- The arm joins a drive wheel, a pivot and a castor on one side of a warehouse robot, so that wheel and castor share the load.
- Datum: wheel axle, y along the robot, z up.
- Axle: a gearbox (flange 100, pilot 55 × 14, four M8 on an 84 circle) bolts to one face and a bearing housing (flange 102) to the other. The pilot must still reach 4 mm into the housing.
- Pivot: a welded tube, 32 outside, at y −200, z 0.
- Castor: hangs from a welded plate 88 square, centred at y −300, top at z +8. Its swivel is 12 nearer the robot's middle than the arm's mid-plane, and its wheel trails 20.
- Spring seat: welded plate, 42 long, at y +77, z −31 to −23; 150 N.
- Loads: wheel 980 N, castor 1,350 N, at worst 2,700. Wheel torque 100 N m peak.
- It is lowered through a slot 20 wide in a wall at y −224 to −228; the slot's floor is at z −22.
- 2,000 a year.

The loads act mostly up and down, so the arm is a flat profile set on edge: 12 mm S235, laser cut, then welded to tube, castor plate and spring seat and plated. In the 20 mm slot it has 4 mm on each side.

The pilot is 14 long and must keep 4 for the housing, so the joint has to be 10 thick. Both sides are therefore faced 1 mm deep over 106 mm. That also gives gearbox and housing flat, parallel seats whatever the plate's tolerance. The 55 bore and the 9 mm holes lie in the same area.

Just before the pivot, 64 mm from the swivel, the arm is 41 deep. The castor's wheel can trail 20 mm further out, so 2,700 N gives 227 N m over 3,360 mm³, or 68 MPa. If the wheel trails to the inside instead, it stands 32 mm off the arm's mid-plane, and 2,700 N also twists the arm with 86 N m. That is 54 MPa of shear in the 41 by 12 section, beside 51 MPa of bending. Even if both peaks met at one point they would come to 106 MPa, under half of the 235 at which S235 yields. Over the castor plate it tapers to 10 at the tip. A slot of 84 by 30 between axle and pivot takes out weight where the arm has depth to spare.

CAD program (build123d, mm):

```python
"""Rocker arm. Here x is the robot's y, y is the height above the floor, with the wheel axle at y = 100, and z runs through the plate."""

import math
from build123d import *

CLEAR = {3: 3.4, 4: 4.5, 5: 5.5, 6: 6.6, 8: 9, 10: 11}
RIB_T = 4
BULK_Y = 224
BAY_Y = BULK_Y + RIB_T
DECK_Z, DECK_T, ROCKER_DECK = 100, 8, 88
DECK_TOP = DECK_Z + DECK_T
CASTOR_Y = 300
AXLE_Z = 100
ARM_T = 12
ARM_R = 56
HUB_BOLT_R = 42
SPIGOT_D = 55
SPIGOT_L = 14
SPOT_D, SPOT_DEPTH = 106, 1  # the arm is faced on both sides, for gearbox and hub housing
PIVOT_Y = -200
PIVOT_Z = AXLE_Z
PIVOT_R = 27
TUBE_D = 32
ARM_WINDOW = (84, 30)
ARM_WINDOW_AT = (-112, 106)
ARM_NOSE = 40  # the arm's depth where the castor's deck begins
POST_Y = 77
SEAT_Z = 69
SEAT_T = 8
SEAT_W = 42
DRIVE = dict(ring=100, gear=60, pilot=(SPIGOT_D, SPIGOT_L), bolts=(HUB_BOLT_R, 8), frame=80, stator=88, brake=32, encoder=18, shaft=19, ratio=20)


def polar(r, angle):
    return r * math.cos(math.radians(angle)), r * math.sin(math.radians(angle))


def bolt_circle(motor):
    return [polar(motor["bolts"][0], 45 + 90 * k) for k in range(4)]


def arm_outline():
    tail, end = POST_Y + SEAT_W / 2, -CASTOR_Y - ROCKER_DECK / 2 + 4
    axle = lambda angle: tuple(Vector(0, AXLE_Z) + Vector(polar(ARM_R, angle)))[:2]
    pivot = lambda angle: tuple(Vector(PIVOT_Y, PIVOT_Z) + Vector(polar(PIVOT_R, angle)))[:2]
    under = [(end, DECK_TOP), (-BAY_Y - 8, DECK_TOP), pivot(205), pivot(262), axle(262), axle(282), (tail, SEAT_Z - 6)]
    over = [(tail, SEAT_Z + SEAT_T + 8), axle(48), axle(94), (-CASTOR_Y + ROCKER_DECK / 2, DECK_TOP + ARM_NOSE), (end, DECK_TOP + 10)]
    with BuildSketch() as outline:
        Polygon(*under, *over, align=None)
        fillet([outline.vertices().sort_by_distance(p)[0] for p in (under[1], over[3])], 12)
        for centre, radius in (((PIVOT_Y, PIVOT_Z), PIVOT_R), ((0, AXLE_Z), ARM_R)):
            with Locations(centre):
                Circle(radius)
        with Locations((PIVOT_Y, PIVOT_Z)):
            Circle(TUBE_D / 2, mode=Mode.SUBTRACT)
        with Locations((0, AXLE_Z)):
            Circle(SPIGOT_D / 2, mode=Mode.SUBTRACT)
        with Locations(ARM_WINDOW_AT):
            SlotOverall(*ARM_WINDOW, mode=Mode.SUBTRACT)
    return outline.sketch


with BuildPart() as part:
    extrude(arm_outline(), amount=ARM_T, dir=(0, 0, 1))
    with Locations((0, AXLE_Z, 0), (0, AXLE_Z, ARM_T)):
        Cylinder(SPOT_D / 2, 2 * SPOT_DEPTH, mode=Mode.SUBTRACT)
    with Locations(*((x, AXLE_Z + y) for x, y in bolt_circle(DRIVE))):
        Hole(CLEAR[8] / 2)

result = part.part
```
